- First long bone of a robot hand's thumb. Datum: its root axis along x; z to the tip, palm at -y.
- Root: two cheeks 9.5 mm apart hold a fixed 3 mm dowel on the axis. The floor between them is hollowed to 4.35 mm radius, and its flat rim, level with the axis, takes the stops. The bone flexes by 22 degrees and extends by 20, with stops at both ends.
- Far joint: centre at y = -2, z = 25.5. The next bone, with a round end of 8 mm radius, 14.5 wide, rolls on this one through 60 degrees, from 16 degrees leaned back to 44 forward.
- A 1.2 mm steel tongue turns there on a 2.5 x 16 mm pin. Crossed 0.4 mm cords run at x = ±3.3.
- The flexor tendon, up to 88 N, runs 6.6 mm in front of that centre. It comes straight from an eye in the wrist, at x = -3.7, y = -13.8, z = -12 with the thumb at rest.
- Two 1.2 mm return strands slide at x = ±1.5, 5 mm behind the same centre. A 1 mm spring wire, fixed in the bone with the cheeks, passes 4.2 mm behind the root axis, leans 18 degrees toward the palm and slides in this bone from 10 mm past that axis.
- A 10 N push at the thumb's tip acts about 84 mm from the datum.
- Yearly need: 10.

The bone joins a pinned root to a rolling head, and has to guide a tendon, cords and three spring wires. PA12 powder printing gives the shape, and the pin hole, eye and narrow ways are drilled.

The root is 9 mm wide, with 0.25 mm of air to each cheek and a 3.1 mm eye. The dowel takes the load, and shoulders stop the swing at both limits.

The head has a rolling face of 8 mm radius, 14.5 mm wide, with a 1.5 mm groove for the tongue. Heels stop it open, where the next bone leans back by 16 degrees, and toes set at 30 degrees stop it at 60 from there. The head centre's 2 mm offset sets the root axis further behind the flexor. On its straight way from the eye in the wrist to the head, the tendon passes that axis at about 11.5 mm instead of 9.5 with the thumb at rest, so the same pull flexes the root harder.

The flexor passes through a 1.5 mm tunnel in the head, rounded to R3 at both mouths. Between head and root the bone narrows to under 9 mm. The strands and the root's wire get blind bores 0.2 mm wider than themselves.

CAD program (CadQuery, mm):

```python
"""Thumb metacarpal. In the names and comments, CMC is its root joint and MCP its far joint."""

import math
import cadquery as cq


class Strand:
    """A pair of extensors: straight 1 x 7 strand of superelastic NiTi. Its seven wires bend each on its own, with a third of a solid wire's strain."""

    def __init__(self, bore, x, mouth):
        self.bore = bore
        self.x = x              # each side of the middle
        self.mouth = mouth      # its bores begin this far behind a centre


class Roll:
    """A rolling joint: two round bone ends of one radius, tied by crossed cords. It turns by half its flexion about each centre."""

    def __init__(self, r, width, flex, toe, axle, wire_y, strand):
        self.r = r
        self.width = width
        self.flex = flex        # whole flexion of the joint
        self.toe = toe          # length of its flexion stops, from the contact line of the closed joint; they reach past the tendons' pull
        self.axle = axle        # pin or screw at each centre
        self.wire_y = wire_y    # the extensors' distance behind the centres, at their mouths
        self.strand = strand


class Bow:
    """The return spring of a CMC joint: a straight NiTi wire behind the pin, which carries no other load. It is tacked in a bore of one bone,
    so that it cannot walk, and slides in the other."""

    def __init__(self, d, free, slide, behind, tilt):
        self.d = d
        self.free = free        # it bends over this length each side of the axis
        self.slide = slide      # its length in the sliding bore, at rest; 4.8 or more stay in at full flexion
        self.behind = behind    # distance of the bores' lines from the axis
        self.tilt = tilt        # in the joint's frame


LIFTER = Strand(1.4, 1.5, 3)
THUMB_MCP = Roll(8, 14.5, 60, 6.4, 2.5, 5, LIFTER)
THUMB_PALM, THUMB_CRANK = 33.5, 2      # its CMC axis lies so far from the MCP and behind the bone's line, which lengthens the flexor's arm
THUMB_FLEX = 22
THUMB_EXTEND = 20
TONGUE_T, TONGUE_RIM, TONGUE_PLAY = 1.2, 1.35, 0.15   # steel tongue between the two centres, and its play each side
TONGUE_FREE = 3                        # its grooves let it swing this much further than the bones' stops do
HEEL = 0.8                             # height of the extension stops behind a centre, as a share of the radius
LEAD_IN = 0.3
CORD_X = 3.3
GROOVE_W = 1
GROOVE_DEEP = 0.7
TIE = 3.3
TIE_D = 1
LANE = 1.2
TENDON_BORE, TENDON_ROOF, MOUTH = 1.5, 1.2, 0.5   # a tendon's tunnel, the wall over it, and its start behind a centre
BELL_R, BELL_W, BELL_ANGLE = 3, 1, 45  # each mouth is rounded through all of the tendon's bend
WIRE_DIP = 2.2                         # the extensors' room to bend
HEAD_SLOPE = 7
SLIDE_L = 11.5
THUMB_CAP = 8
SEAT_R = 4
SEAT_W = 9
SHOULDER = 6.5
CMC_PIN = 3
CMC_PLAY = 0.1
THUMB_WIRE = Bow(1, 10, 6.5, 4.2, 18)  # it centres the joint
BOW_PLAY, BOW_SIDE, BOW_ROOM = 0.2, 0.4, 2.2   # a wire's play in its bores, each side in its slot, and beyond its sliding end


def sin(a):
    return math.sin(math.radians(a))


def cos(a):
    return math.cos(math.radians(a))


def tan(a):
    return math.tan(math.radians(a))


THUMB_HEAD = (0, -THUMB_CRANK, THUMB_PALM - THUMB_MCP.r)                        # in its metacarpal


def block(x, y, z):
    """A box between limits."""
    return cq.Workplane("XY", origin=(min(x), min(y), min(z))).box(
        abs(x[1] - x[0]), abs(y[1] - y[0]), abs(z[1] - z[0]), centered=False)


def across(corners, half_width):
    """Extrudes a side profile (y, z) to both sides of the middle."""
    return cq.Workplane("YZ").polyline(corners).close().extrude(half_width, both=True)


def section(z, width, y0, y1, corner):
    return (cq.Sketch().rect(width, y1 - y0).vertices().fillet(corner)
            .moved(cq.Location(cq.Vector(0, (y0 + y1) / 2, z))))


def lands(j):
    """A bone end's two outer rolling faces, beyond the cords' grooves."""
    return [(side * (CORD_X + GROOVE_W / 2), side * j.width / 2) for side in (-1, 1)]


def add_stops(bone, j, at):
    """Two heels that stop the joint open, and two toes that stop it bent."""
    for x in lands(j):
        bone = bone.union(block(x, (0, HEEL * j.r), (0, j.r)).translate(at))
    # The flexion stops: flats that run on from the rolling faces, and lie on those of the other bone when the joint is closed
    for x in lands(j):
        toe = block(x, (-j.toe, 0), (j.r / 2, j.r)).rotate((0, 0, 0), (1, 0, 0), j.flex / 2)
        bone = bone.union(toe.translate(at))
    return bone


def cut_roll_end(bone, j, at):
    """A groove for the tongue; ways for tendon, wires and cords."""
    rim = j.axle / 2 + TONGUE_RIM + 0.1
    half, far, slot, strand = j.flex / 2 + TONGUE_FREE, 2 * j.r, TONGUE_T / 2 + TONGUE_PLAY, j.strand
    groove = across([(0, 0), (far, 0), (far, far),
                     (-far * sin(half) - rim * cos(half), far * cos(half) - rim * sin(half)),
                     (-rim * cos(half), -rim * sin(half))], slot)
    groove = groove.union(cq.Workplane("YZ").center(0, -0.2).circle(rim + 0.05).extrude(slot, both=True))
    bone = bone.cut(groove.translate(at))

    # lead-in for the tongue
    low, high = (slot - 0.1, j.r - 1.4), (slot + LEAD_IN + 0.1, j.r + 0.1)
    entry = (cq.Workplane("XZ").polyline([low, high, (-high[0], high[1]), (-low[0], low[1])]).close()
             .extrude(rim, both=True))
    bone = bone.cut(entry.translate(at))

    lane = block((-LANE, LANE), (-far, TENDON_ROOF + TENDON_BORE + 0.1 - j.r), (-MOUTH, far))
    bone = bone.cut(lane.translate(at))

    floor, wide = j.wire_y - strand.bore / 2 - 0.1, strand.x + strand.bore / 2 + 0.05
    room = across([(floor, -strand.mouth), (floor - WIRE_DIP, j.r + 0.1), (far, far), (far, -strand.mouth)], wide)
    bone = bone.cut(room.translate(at))

    core = 2 * (j.r - GROOVE_DEEP)
    track = (cq.Workplane("YZ").center(0, (far - TIE) / 2).rect(2 * far, far + TIE).extrude(GROOVE_W / 2, both=True)
             .cut(cq.Workplane("YZ").center(0, -far / 2).slot2D(far + core, core, 90).extrude(GROOVE_W, both=True)))
    hole = cq.Workplane("XZ", origin=(0, 0, -TIE)).circle(TIE_D / 2).extrude(far, both=True)
    for x in (-CORD_X, CORD_X):
        bone = bone.cut(track.translate((x, 0, 0)).translate(at))
        bone = bone.cut(hole.translate((x, 0, 0)).translate(at))
    return bone


def pin_hole(d, width):
    """A bore along x with a lead-in at each end."""
    end, r = width / 2, d / 2
    return (cq.Workplane("XY")
            .polyline([(-end, 0), (-end, r + LEAD_IN), (LEAD_IN - end, r),
                       (end - LEAD_IN, r), (end, r + LEAD_IN), (end, 0)])
            .close().revolve(360, (0, 0, 0), (1, 0, 0)))


def wire_ways(j, slope, length):
    """The two extensors' bores in a bone end, from a little before their mouths."""
    mouths = cq.Plane(origin=(0, j.wire_y, -j.strand.mouth), xDir=(1, 0, 0), normal=(0, -sin(slope), -cos(slope)))
    return (cq.Workplane(mouths).workplane(offset=-0.3)
            .pushPoints([(-j.strand.x, 0), (j.strand.x, 0)])
            .circle(j.strand.bore / 2).extrude(length / cos(slope) + 0.3))


def bell(outward):
    """Rounds the roof of a tunnel at a mouth; the roof lies toward -y."""
    run, rise = BELL_R * sin(BELL_ANGLE), BELL_R * (1 - cos(BELL_ANGLE))
    middle = (0.05 - BELL_R * (1 - cos(BELL_ANGLE / 2)), -run + BELL_R * sin(BELL_ANGLE / 2))
    return (cq.Workplane("YZ")
            .moveTo(0.05, -run * outward)
            .threePointArc((middle[0], middle[1] * outward), (0.05 - rise, 0))
            .lineTo(0.05 - rise - 0.5 * sin(BELL_ANGLE), 0.5 * cos(BELL_ANGLE) * outward)
            .lineTo(0.5, 0.4 * outward)
            .lineTo(0.5, -run * outward)
            .close().extrude(BELL_W / 2, both=True))


def cut_tunnel(bone, j, at):
    """A tendon's tunnel, with a bell mouth at both ends."""
    roof = TENDON_ROOF - j.r
    bore = (cq.Workplane("XY", origin=(0, roof + TENDON_BORE / 2, -THUMB_CAP - 0.3))
            .circle(TENDON_BORE / 2).extrude(THUMB_CAP - MOUTH + 0.6))
    bone = bone.cut(bore.translate(at))
    for z, outward in ((-MOUTH, 1), (-THUMB_CAP, -1)):
        bone = bone.cut(bell(outward).translate((0, roof, z)).translate(at))
    return bone


def head_profile(j, back):
    return (cq.Workplane("YZ").moveTo(-j.r, -back).lineTo(j.r, -back).lineTo(j.r, 0)
            .threePointArc((0, j.r), (-j.r, 0)).close())


def cmc_base(flex, extend, top):
    """A round base for a seat; its shoulders meet the seat's rim at both ends of the range."""
    boss = cq.Workplane("YZ").circle(SEAT_R).extrude(SEAT_W / 2, both=True).edges("%CIRCLE").chamfer(LEAD_IN)
    front, rear = SHOULDER * cos(extend), -SHOULDER * cos(flex)
    return boss.union(across([(0, 0.02), (front, SHOULDER * sin(extend) + 0.02), (front, top),
                              (rear, top), (rear, SHOULDER * sin(flex) + 0.02)], SEAT_W / 2))


def cut_bow_room(bone, w, flex, back=14):
    """A wire's blind bore, and the slot in which it bends past the pin."""
    half, r = flex / 2, (w.d + BOW_PLAY) / 2 + 0.1
    hub = w.behind / cos(half) - (w.free + w.behind * tan(half)) * tan(half / 2) - r
    e = w.behind - r
    far = e * cos(flex) - w.free * sin(flex), -(e * sin(flex) + w.free * cos(flex))
    slot = across([(e, w.free), (hub * cos(half), -hub * sin(half)), far, (back, far[1]), (back, w.free)],
                  w.d / 2 + BOW_SIDE)
    bore = (cq.Workplane("XY", origin=(0, w.behind, w.free - 0.3))
            .circle((w.d + BOW_PLAY) / 2).extrude(w.slide + BOW_ROOM + 0.3))
    for tool in (slot, bore):
        bone = bone.cut(tool.rotate((0, 0, 0), (1, 0, 0), w.tilt))
    return bone


def make_thumb_metacarpal():
    j = THUMB_MCP
    shaft = cq.Workplane("XY").placeSketch(
        section(4.5, SEAT_W - 0.4, -5.6, 5.6, 1.5),
        section(10, SEAT_W - 0.2, -5.6, 5.4, 2.4),
        section(THUMB_HEAD[2] + 0.5 - THUMB_CAP, 10.4, THUMB_HEAD[1] - 4.6, THUMB_HEAD[1] + j.r - 0.8, 2.4),
    ).loft(ruled=True)
    head = head_profile(j, THUMB_CAP).extrude(j.width / 2, both=True).translate(THUMB_HEAD)

    bone = cmc_base(THUMB_FLEX, THUMB_EXTEND, 5.5).union(shaft).union(head)
    bone = add_stops(bone, j, THUMB_HEAD)
    bone = cut_roll_end(bone, j, THUMB_HEAD)
    bone = cut_tunnel(bone, j, THUMB_HEAD)
    bone = bone.cut(wire_ways(j, HEAD_SLOPE, SLIDE_L - 1).translate(THUMB_HEAD))
    bone = cut_bow_room(bone, THUMB_WIRE, THUMB_FLEX)
    bone = bone.cut(pin_hole(CMC_PIN + CMC_PLAY, SEAT_W))      # the bore in the base, which runs on the pin
    return bone.cut(pin_hole(j.axle, j.width).translate(THUMB_HEAD))


result = make_thumb_metacarpal()
```
